Each wheel of a building-site robot carries slanted rollers on bolts, open to the side. Wanted is a cover for the wheel's outer side that keeps putty lumps, cable ends and shoes away from them.

- It lies on the flat outer face of a side plate 136 mm in diameter.
- A 40 mm spigot on the hub stands 2 mm out of that plate and centres the cover.
- Four M6 button screws on a 54 mm circle, which also hold the plate, pass through it.
- The roller bolts lie behind the plate's outer face, their heads reaching out to a radius of about 96 mm.
- The tread is 203 mm in diameter and flattens by up to 2 mm under load. The cover must never touch the floor.
- No load beyond knocks. Hands touch its edge when the wheel is changed.
- 400 a year.

Nothing but knocks loads this cover, so it is a flat ring of 2 mm DC01, laser-cut without any tooling. Two millimetres is also what the hub's spigot stands out, so the faces finish flush.

The outside is 186 mm. That covers the roller bolts, but for the last 3 mm of their heads, and stays 8.5 mm above the floor, or 6.5 mm with the tread flattened. At a sill met head-on the tread, which is larger, touches first. When the robot travels sideways the cover leads, since it lies outside the rollers, and it strikes any sill higher than 6.5 mm. Behind it the bolt heads and the plate's lugs that hold them hang lower still, down to about 2.5 mm above the floor, so any sill higher than that must be taken head-on.

The centre hole is 40.5 mm, an easy fit on the 40 mm spigot after coating. Four 6.6 mm holes take the plate's own screws, so the cover needs none of its own. But powder coat creeps under load, and these short screws are stretched by only about 0.03 mm, less than one coat's thickness, so a cover coated all over would let the plate work loose. So before coating, a 12 mm spot is masked round each screw hole on the front, for heads of 10.5 mm, and a 130 mm circle on the back. There the coat reaches only 3 mm under the plate's rim, so no bare steel shows, and the four screws together need only about 100 N to bend the sheet down past a coat of 0.1 mm. With a 70 mm circle, just round the screws, that would take about 2 kN. Once the screws are tight, the narrow bare ring round each head is waxed against rust. Tumbling rounds the cut edge for hands and helps the powder coat to hold there.

CAD program (CadQuery, mm):

```python
"""Hub disc. Origin in the wheel's middle, z outward along the axle; the side plate's outer face is at z = 49."""

import cadquery as cq

SHEET = 2  # covers
CLEARANCE = {3: 3.4, 4: 4.5, 5: 5.5, 6: 6.6, 8: 9, 10: 11}

PLATE_Z = 43
PLATE_T = 6
HUB_PILOT = 40
HUB_PCD = 54
DISC_D = 186
WHEEL_FACE = PLATE_Z + PLATE_T

result = (
    cq.Workplane("XY", origin=(0, 0, WHEEL_FACE))
    .circle(DISC_D / 2)
    .circle((HUB_PILOT + 0.5) / 2)
    .polarArray(HUB_PCD / 2, 0, 360, 4)
    .circle(CLEARANCE[6] / 2)
    .extrude(SHEET)
)
# Masked before powder coating: a 12 spot round each screw hole in front, and a 130 circle round the middle behind
```
